The front plate closes a shutter and keeps its speed ring in place while letting it turn. Depths run forward from a shoulder on the lens tube; places are radius/angle, seen from the film. 1,000 a year.

- Tube: M32.5 x 0.5 thread; the shoulder is 33.35 mm across.
- Speed cam: a disc of 33.4 mm bore and 56.2 mm outside, turning 0.05 mm behind the shoulder.
- Speed ring, fixed to the cam: 52.4 mm bore to a depth of 1.4 mm, then 55.4 mm to 3.9 mm.
- Clamping collar on the thread: a 36.6 mm face, with a 40.8 mm flange 1.5 mm ahead of it. An M1.6 screw at 20.9/90 locks it.
- A fixed 1.5 mm post at 25.16/269 reaches 1.0 mm deep, and must stop the plate turning.
- A click pin, 1.5 mm across, with its spring, presses on the cam at 24/190. Together they need 2.7 mm of depth.
- The lens barrel, 42 mm across, comes back to 2.9 mm.
- It faces the subject, so it must not shine.

I turn this plate from aluminium 6061-T6 and anodise it black: it is wide, carries little load and shows at the front.

A web 0.55 mm thick is clamped between shoulder and collar. Just outside the shoulder, a narrow land up to radius 17.6 faces the cam. Beyond it the back is 0.15 mm lower, so the cam can rub only near its bore.

The rim holds the speed ring. A 52.3 mm step centres it with 0.05 mm of play all round, and a 55.2 mm flange, which starts 1.45 mm deep, stops it from coming off forwards.

The front is hollowed in two steps. One, 36.8 mm across, takes the collar's body. The other, 44.6 mm across and starting 2 mm deep, clears its flange and the lens barrel, and has the tapped hole for the lock screw.

The click's blind bore is 1.55 mm wide and 2.7 mm deep, with 1 mm of metal below. A 1.6 mm keyway, open to the rim, slips over the post and keeps the plate from turning.

CAD program (CadQuery, mm):

```python
"""Front plate. z = 0 is the tube's shoulder and +z points to the film, so depths are negative."""

from math import cos, radians, sin
import cadquery as cq

COLLAR_THREAD = 32.5
SCREW = 1.6
PLAY = 0.05
RING_TOP = 26.6
CAM_Z = 26.05
SPEED_H = 4.5
SPEED_BORE_R = 26.2
COLLAR_LOCK = (20.9, 90)
KEYWAY_W = 1.6
KEYWAY_DEPTH = 1.3
RECESS_R = 27.7
RING_LIP = 2
WEB = 0.55
COLLAR_SEAT = 2
SPEED_CLICK = (24, 190)
CLICK_D = 1.55
CLICK_DEPTH = 2.7
SPRING_POST = (25.16, 269)


def polar(radius, angle):
    return radius * cos(radians(angle)), radius * sin(radians(angle))


def post_keyway():
    """Open to the rim; it keys the front plate on the fixed post."""
    radius, angle = SPRING_POST
    return (
        cq.Workplane("XY")
        .moveTo(*polar((radius + SPEED_BORE_R) / 2, angle))
        .slot2D(SPEED_BORE_R - radius + KEYWAY_W, KEYWAY_W, angle)
        .extrude(-KEYWAY_DEPTH)
    )


bore, r, lip, low = (COLLAR_THREAD + PLAY) / 2, SPEED_BORE_R - PLAY, RING_TOP - RING_LIP - CAM_Z, RING_TOP - SPEED_H + 0.25 - CAM_Z
plate = (
    cq.Workplane("XZ")
    .polyline([(bore, 0), (17.6, 0), (17.6, -0.15), (r, -0.15), (r, lip), (RECESS_R - 0.1, lip), (RECESS_R - 0.1, low + 0.3), (RECESS_R - 0.4, low),
               (22.3, low), (22.3, -COLLAR_SEAT), (18.4, -COLLAR_SEAT), (18.4, -WEB), (bore, -WEB)])
    .close()
    .revolve(360, (0, 0, 0), (0, 1, 0))
    .copyWorkplane(cq.Workplane("XY"))
    .moveTo(*polar(*SPEED_CLICK))
    .circle(CLICK_D / 2)
    .cutBlind(-CLICK_DEPTH)
    .cut(post_keyway())
    .moveTo(*polar(*COLLAR_LOCK))
    .circle(SCREW / 2)
    .cutBlind(-COLLAR_SEAT)
)

result = plate
```
